This is the last stretch of an air actuator that bends and straightens a fingertip or thumb tip. It must lengthen and shorten over a knuckle that turns up to 65°, with its axis up to 24 mm below the actuator's own. It continues an open neck of 8.5 mm bore, which ends 1 mm past the middle of a first clip. Two more clips, 8.3 mm long with 9.6 mm bores, hold it 21 and 42 mm further on, measured at rest along the line of their feet, 7.2 mm below its axis. Behind the last one, from 4.2 mm past its middle, a pocket 12.4 mm wide and 2.7 mm long takes the closed end and pulls on it. Between clips, 10.5 mm is free from the axis down to the finger, but only 9 mm over the last 5 mm before the last clip, and 6.5 mm at the stops, which reach 0.6 mm out from the first two clips. The air runs from -65 to +110 kPa, and the part should give some 15 N of push. A year's supply is 80,000.

A turn of 65° at 24 mm is a stroke of 27 mm, which two spans have to share. Each has four folds, 17 mm over the crests and 11 mm at the roots. They stack at 3.6 mm and hold about 30 mm of wall, so a change of 14 mm a span fits between. The mean diameter of 14 mm gives 154 mm² x 0.11 MPa = 17 N, and the crests, 8.5 mm from the axis, clear what lies below them. Only the flanks next to the first two clips touch the stops there, by 0.2 mm at rest, and being soft they give way.

The part is blow moulded, the simplest way to a thin closed body with folds, in a polyethylene elastomer of 80 Shore A, a soft relative of LDPE. The wall is 0.5 mm in necks and roots and thins to 0.39 mm at the rounded crests.

It is moulded with bends of 22° and 21°, so that the folds work both ways from rest. Plain 9.5 mm necks lie in the clips. An 8.5 mm spigot reaches 4 mm into the neck before it and is fused there. The closed end swells to a 12 mm knob, which the last clip can pull on.

The part in build123d (millimetres):

```python
"""End bellows. The origin is the middle of the first clip at its foot, 7.2 below the bellows' axis; y runs toward the fingertip and z away from the finger.
The clips are called collars here, the last one the tip anchor; a station is a clip's middle at its foot, and the strip runs along their feet."""

import math
from build123d import *

COLLAR_L = 8.4
ANCHOR_L = 14.4
ANCHOR_STEP = 3
KNOB_D, KNOB_L = 12, 2.4        # the bellows' closed end, which the tip anchor pulls on
SPAN = 12.6                     # between two collars, at their feet
FOLDS = 4                       # in a span
CREST_D, ROOT_D, NECK_D = 17, 11, 9.5
CREST_R, ROOT_R, FLANK = 0.5, 0.2, 25       # a fold's radii, and the lean of its flanks in degrees
BELLOWS_Z = 7.2
NECK_WALL, FLANK_WALL, CREST_WALL = 0.5, 0.42, 0.39    # a blown wall thins as it stretches: in necks and roots, at the foot of a flank and at a crest
SPIGOT_D, LAP, NECK_END = 8.5, 4, 1      # a spigot is fused into the neck before it, which ends past its collar's middle
LUG_L = 0.6
BENDS = {"index": (0, 0, 26), "finger": (0, 22, 24), "middle": (35, 15), "tip": (22, 21), "short": (21,)}
INLETS, ENDS = ("index", "finger"), ("tip", "short")


def bent(length, angle, share=1):
    """The step along an arc of that length which bends toward -z."""
    if not angle:
        return Pos(Y=length * share)
    radius = length / math.radians(angle)
    return Pos(Z=-radius) * Rot(X=-angle * share) * Pos(Z=radius)


def lead(kind):
    """From the first station of a length to its first fold."""
    return (ANCHOR_L if kind in INLETS else COLLAR_L) / 2


def reach(kind, k=None):
    """Distance along the strip to station k of a length; to its last, if none is named."""
    k = len(BENDS[kind]) if k is None else k
    return k and lead(kind) - COLLAR_L / 2 + k * (SPAN + COLLAR_L)


def along(kind, s):
    """The frame at distance s along the strip of a length: straight under the collars, an arc between them."""
    frame, straight = Location(), lead(kind)
    for angle in BENDS[kind]:
        if s <= straight:
            break
        frame, s = frame * Pos(Y=straight), s - straight
        if s <= SPAN:
            return frame * bent(SPAN, angle, s / SPAN)
        frame, s, straight = frame * bent(SPAN, angle), s - SPAN, COLLAR_L
    return frame * Pos(Y=s)


def station(kind, k=None):
    return along(kind, reach(kind, k))


def bellows_body(kind, inside=False):
    """The outside of a bellows length, or the air in it, which runs on past its open ends."""
    def ring(frame, y, r):
        return frame * Pos(0, y, BELLOWS_Z) * Rot(X=-90) * Wire.make_circle(r)

    def turn(frame, centre, radius, tip):
        """A crest or a root, from flank to flank."""
        y, r = abs(radius) * math.cos(math.radians(FLANK)), centre + radius * math.sin(math.radians(FLANK))
        return [ring(frame, -y, r), ring(frame, 0, tip), ring(frame, y, r)]

    neck_t, flank_t, crest_t, past = (inside * t for t in (NECK_WALL, FLANK_WALL, CREST_WALL, 1))
    neck, spigot, knob = NECK_D / 2 - neck_t, SPIGOT_D / 2 - neck_t, KNOB_D / 2 - crest_t
    first = [(ANCHOR_STEP - past, neck)] if kind in INLETS else [(NECK_END - LAP - past, spigot), (NECK_END + neck_t / 2, spigot), (NECK_END + neck_t + 0.1, neck)]
    runs = [[ring(Location(), y, r)] for y, r in first]
    for k, angle in enumerate(BENDS[kind]):
        start = station(kind, k) * Pos(Y=lead(kind) if k == 0 else COLLAR_L / 2)
        runs.append([ring(start, flank_t / 2, neck)])
        for fold in range(FOLDS):
            if fold:
                runs.append(turn(start * bent(SPAN, angle, fold / FOLDS), ROOT_D / 2 + ROOT_R, -ROOT_R - flank_t, ROOT_D / 2 - neck_t))
            runs.append(turn(start * bent(SPAN, angle, (fold + 0.5) / FOLDS), CREST_D / 2 - CREST_R, CREST_R - crest_t, CREST_D / 2 - crest_t))
        runs.append([ring(start * bent(SPAN, angle), -flank_t / 2, neck)])
    if kind in ENDS:
        end = station(kind) * Pos(Y=COLLAR_L / 2 + 0.1)
        runs += [[ring(end, y, r)] for y, r in ((flank_t / 2, neck), (LUG_L + flank_t / 2, knob), (KNOB_L - flank_t, knob - 0.2))]
    else:
        runs.append([ring(station(kind), NECK_END + past, neck)])
    turns = [Shell.make_loft(run).face() for run in runs if run[1:]]
    flanks = [Shell.make_loft([a[-1], b[0]], ruled=True).face() for a, b in zip(runs, runs[1:])]
    return Solid(Shell([Face(runs[0][0]), *turns, *flanks, Face(runs[-1][0])]))


kind = "tip"

with BuildPart() as p:
    add(bellows_body(kind))
    add(bellows_body(kind, inside=True), mode=Mode.SUBTRACT)

result = p.part
```
